Four of these beams tie the two sides of a spraying quadcopter's frame together, so 400 are needed a year. Measured from the beam's middle, with x across the craft and z up, the side beams' inner faces lie at x ±148 mm, and M4 screws come through them at z ±15. The floor and deck plates lie at z −22 and +22. From below come M4 screws of the leg sockets at x ±114 and M5 fasteners of the engine's hangers at x ±88; from above, M4 posts at x ±45. Cables cross the beam at x ±131, z 0, in rubber liners 0.8 mm thick that leave a clear way of 24 x 22 mm. A hard landing pulls each leg screw down with 750 N and each hanger with about 70 N. In flight, each arm at full thrust twists its side beam with 129 N m, which the cross beams before and behind the arm, at the closest 62 and 78 mm from its middle, carry to the other side. The craft works outdoors among farm chemicals.

The beam has to fill a space of 296 x 44 mm and take screws from four sides, so I mill it from 10 mm flat bar in 6061 and anodise it. One pattern of holes serves all four positions.

Between the legs the load is only bending. A hard landing gives 750 N × 34 mm + 70 N × 60 mm = 30 N m. Full thrust on both sides gives more: the nearer beam takes 129 N m × 78 / 140 = 72 N m, if the plates take none of it. Two windows of 75 x 32 mm therefore lighten the middle and leave rails 6 mm high, 38 mm apart. Each rail then carries about 1900 N. Beside the M4 hole for a post that is 53 MPa on 36 mm², far below what 6061 bears.

The windows stop at x 79, so that the M5 and M4 threads sit in solid metal, 12 and 11 mm deep. The cable ways are 25.6 x 23.6 mm to take their liners. They leave only 1.2 mm of metal beside the end screws' threads, so those holes are drilled in a jig.

The part in OpenSCAD (millimetres):

```openscad
// Cross beam.

$fn = 96;

HALF_W = 160;
BEAM_H = 44;
BEAM_W = 12;
CROSS_W = 10;
BEAM_IN = HALF_W - BEAM_W;
LEG_X = 138;
CROSS_SCREW_Z = 15;
CABLE_WAY = [131, 24, 22, 4.5];      // middle, width, height, corner
LINER_T = 0.8;
SOCKET_SCREW_X = -24;                // from the leg's middle
HANGER_X = 88;
POST_X = 45;
PITCH = [[3, 0.5], [4, 0.7], [5, 0.8], [6, 1], [8, 1.25], [10, 1.5]];
WINDOW = [4, 79];                    // inner and outer end
WINDOW_EDGE = 6;                     // material above and below
WINDOW_R = 6;
eps = 0.01;

h = BEAM_H / 2;

module rectangle(x0, x1, y0, y1, r) {
    translate([x0 + r, y0 + r])
        offset(r = r)
            square([x1 - x0 - 2 * r, y1 - y0 - 2 * r]);
}

// Cuts an x, z outline through the beam's width.
module through() {
    rotate([90, 0, 0])
        linear_extrude(height = 2 * CROSS_W, center = true)
            children();
}

// A hole from the origin up along z.
module hole(d, depth) {
    translate([0, 0, -eps])
        cylinder(d = d, h = depth + eps);
}

// Blind threads, with the tap drill three pitches deeper.
module tapped(d, depth) {
    pitch = lookup(d, PITCH);
    hole(d, depth);
    hole(d - pitch, depth + 3 * pitch);
}

module cable_way(grow) {
    w = CABLE_WAY[1] / 2 + grow;
    z = CABLE_WAY[2] / 2 + grow;
    rectangle(-w, w, -z, z, CABLE_WAY[3] + grow);
}

module cross_bar() {
    difference() {
        cube([2 * BEAM_IN, CROSS_W, BEAM_H], center = true);
        for (s = [-1, 1]) {
            for (t = [-1, 1])
                translate([s * BEAM_IN, 0, t * CROSS_SCREW_Z])
                    rotate([0, -s * 90, 0])
                        tapped(4, 10);
            translate([s * HANGER_X, 0, -h])
                tapped(5, 12);
        }
    }
}

difference() {
    cross_bar();
    for (s = [0, 1]) mirror([s, 0, 0]) {
        through()
            rectangle(WINDOW[0], WINDOW[1], WINDOW_EDGE - h, h - WINDOW_EDGE, WINDOW_R);
        translate([CABLE_WAY[0], 0, 0])
            through()
                cable_way(LINER_T);
        translate([LEG_X + SOCKET_SCREW_X, 0, -h])
            tapped(4, 11);
        translate([POST_X, 0, h])
            rotate([180, 0, 0])
                hole(4, 7);
    }
}
```
